- Job: the top of a C-shaped blade frame. It holds the air cylinder that drives the upper blades down.
- Datum: front edge of the frame's wall, on its centre line. The wall's top is 44 wide and 14 deep, with M5 threads 28 apart in the middle of its depth.
- The cylinder stands on the roof, its axis 28 mm in front of the datum. Its body is 44 square, with M6 threads on a 34 mm square and a 12 mm rod that passes down.
- If the blades stall at 0.6 MPa, the cylinder lifts with 414 N.
- The frame slides back 10 mm between two side plates 54 mm apart. A fixed bridge stands 51 mm in front of the datum at rest.
- One a machine, 150 machines a year.

This is a short cantilever that the cylinder tries to peel off the wall. The critical line runs through the two wall screws, where the counterbores take the most metal away. There the moment is 414 x 35 = 14.5 N m. A 10 mm plate, 48 wide, keeps about 29 mm of full thickness on that line, which gives some 30 MPa. Aluminium 6061-T6 carries that with a wide margin.

Prying about the wall's rear edge pulls each M5 screw with about 1.2 kN, also well within its strength.

I mill it as a flat plate, 64 mm long. It ends level with the cylinder, 1 mm short of the bridge, and leaves 3 mm at each side plate. The rod gets a 14 mm hole, so it never rubs. The cylinder's screws enter from below through clear holes, and the wall's screw heads are sunk flush from above.

CAD program (build123d, mm):

```python
"""Blade roof. Carries the blade cylinder"""

from itertools import product as every
from typing import NamedTuple
from build123d import *

X, Y, Z = Vector(1, 0, 0), Vector(0, 1, 0), Vector(0, 0, 1)
UP = (Align.CENTER, Align.CENTER, Align.MIN)


def pair(apart, middle=0):
    return middle - apart / 2, middle + apart / 2


def row(count, pitch, middle=0):
    return tuple(middle + (k - (count - 1) / 2) * pitch for k in range(count))


def spots(x, y, z):
    """A hole pattern: every combination of the given coordinates."""
    return [Vector(p) for p in every(*(v if isinstance(v, tuple) else (v,) for v in (x, y, z)))]


def facing(point, way):
    """A place at point whose z axis looks along way."""
    way = Vector(way)
    return Plane(point, x_dir=Y if abs(way.X) > 0.9 else X - way * way.X, z_dir=way).location


def carried(points, place, into=Pos()):
    """The pattern of the piece at place, in the frame of the piece that it is screwed to."""
    return [(into.inverse() * place * Pos(p)).position for p in points]


def shifted(points, by):
    return [p + by for p in points]


CLEARANCE = {3: 3.4, 4: 4.5, 5: 5.5, 6: 6.6, 8: 9}
COUNTERBORE = {3: 6.5, 4: 8, 5: 9.5, 6: 11}
SINK = {3: 3.5, 4: 4.5, 5: 5.5, 6: 6.5}
DECK = 85
IRON_X = 62
CARRIAGE_RANGE = (-20, 100)
BLADE_STROKE = 10


class Guide(NamedTuple):
    """A profile rail with its ball block."""
    rail_w: float
    rail_h: float
    pitch: float
    screw: int
    seat: float
    block_w: float
    block_l: float
    height: float
    gap: float
    holes: tuple
    tap: float

    def rail_spots(self, count, z=0):
        return spots(0, row(count, self.pitch), z)

    def block_spots(self, z=0):
        return spots(pair(self.holes[0]), pair(self.holes[1]), z)


MGN12 = Guide(12, 8, 25, 3, 3.5, 27, 45.4, 13, 3, (20, 20), 3.5)


class Air(NamedTuple):
    """A compact cylinder. The rod leaves the face z = 0 downward; out is how far it is extended, reach where the piece on its end begins."""
    bore: float
    side: float
    length: float
    rod: float
    stroke: float
    out: float
    reach: float
    thread: int
    pitch: float
    nut_gap: float | None = None
    nut: tuple = (16, 28, 13)  # diameter, length, and the rod left above it
    lock: float = 0  # thread left bare for a lock nut and for setting
    tapped: bool = False  # the rod's thread is female
    fine: float | None = None  # the pitch of the rod's thread, if it isn't coarse

    @property
    def bolt(self):
        """The body's mounting thread, as on SDA cylinders."""
        return 5 if self.bore <= 20 else 6

    def bolt_spots(self, z=0):
        return spots(pair(self.pitch), pair(self.pitch), z)

    def ports(self):
        return spots(-self.side / 2, 0, (PORT_IN, self.length - PORT_IN))


PORT_IN = 7
BLADE_AIR = Air(32, 44, 56, 12, 15, 0, 40, 10, 34, BLADE_STROKE, (24, 32, 12), fine=1.25)  # rod end M10 x 1.25, as on SDA32 and in ISO 21287
HEAD_X = IRON_X + CARRIAGE_RANGE[1]
WALL_Y = 334
WALL_T = 14
WALL_H = 92
ROOF_T = 10
ROOF_W = 48
WALL_AT = Pos(HEAD_X, WALL_Y, DECK + MGN12.height)
WALL_TOP_SPOTS = spots(pair(28), -WALL_T / 2, WALL_H)
ROOF_AT = WALL_AT * Pos(0, 0, WALL_H)
BLADE_AIR_OUT = 28
BLADE_AIR_AT = ROOF_AT * Pos(0, BLADE_AIR_OUT, ROOF_T) * Rot(0, 0, 90)


def bar(x, y, z, mode=Mode.ADD):
    """A rectangular boss or cut between the given limits."""
    with Locations(Pos(*(sum(v) / 2 for v in (x, y, z)))):
        Box(*(abs(v[1] - v[0]) for v in (x, y, z)), mode=mode)


def boss(points, way, d, length, mode=Mode.ADD):
    with Locations(*(facing(p, way) for p in points)):
        Cylinder(d / 2, length, align=UP, mode=mode)


def drill(points, face, d, depth):
    """Holes into the face that looks along face."""
    boss(points, -face, d, depth, Mode.SUBTRACT)


def counterbore(points, face, m, depth, sink=None):
    drill(points, face, CLEARANCE[m], depth)
    drill(points, face, COUNTERBORE[m], sink or SINK[m])


with BuildPart() as roof:
    bar(pair(ROOF_W), (-WALL_T, BLADE_AIR_OUT + BLADE_AIR.side / 2), (0, ROOF_T))
    counterbore(shifted(WALL_TOP_SPOTS, (ROOF_T - WALL_H) * Z), Z, 5, ROOF_T)
    drill([BLADE_AIR_OUT * Y], -Z, BLADE_AIR.rod + 2, ROOF_T)
    drill(carried(BLADE_AIR.bolt_spots(), BLADE_AIR_AT, ROOF_AT), Z, CLEARANCE[BLADE_AIR.bolt], ROOF_T)

result = roof.part
```
